Two water tubes, 6 mm across, hold a cooling jacket in front of a vacuum flange, but both stand on one side of it. Two more supports are needed opposite them, 120 a year.

- Datum: the flange's sealing face, with z towards the jacket. Supports stand at a radius of 37 mm, at 210 and 330 degrees; the tubes are at 66 and 114.
- The flange can be drilled to z = -3.2 mm; its surface there is at -1.2 mm.
- The jacket starts at z = 101.5 mm and can be drilled 4 mm deep.
- A jig holds the jacket true while all supports are fixed to it.
- Side load: 6 N per support.
- Surroundings: ultra-high vacuum, baked at 200 °C. No trapped gas. Flange and jacket are low-carbon stainless.

A straight support between two drilled sockets needs no more than a sawn bar. It is 316L, like the jacket, and the flange is 316LN, so it welds cleanly to both and grows with them in the bake.

The bar is solid, because a closed tube would trap gas. For the same reason each end is only stitched with short welds: a seam all round would seal off the gap in its socket. At 6 mm it is about as stiff as the water tubes beside it, so the four legs share the load. Fixed at both ends over 103 mm, it bends under 6 N with 309 N·mm: 15 MPa.

Its length of 108.2 mm fills the flange's socket and enters the jacket by 3.5 mm. The 0.5 mm left at the end lets the jig, not the saw, decide how the jacket stands.

CAD program (FreeCAD, mm):

```python
"""Jacket stay. Its flange end is at z = 0 here, which is z = -3.2 from the flange's sealing face."""

import FreeCAD as App
import Part
from FreeCAD import Vector

FLOOR = 1.2
REACH = 290
NOSE_L = 14.5
NOSE_LAP = 7
SHROUD_L = FLOOR + REACH - NOSE_L + NOSE_LAP
JACKET_L = 180
LEG_ENTRY = 3.5  # short of the sockets' floors, so that the welding jig aims the jacket, not the legs' lengths
STAY_D = 6
JACKET_Z = SHROUD_L - FLOOR - JACKET_L - 1
FOOT_SEAT = 2
FOOT_Z = -FLOOR - FOOT_SEAT
STAY_L = JACKET_Z + LEG_ENTRY - FOOT_Z

stay = Part.makeCylinder(STAY_D / 2, STAY_L)

result = stay
Part.show(result)
```
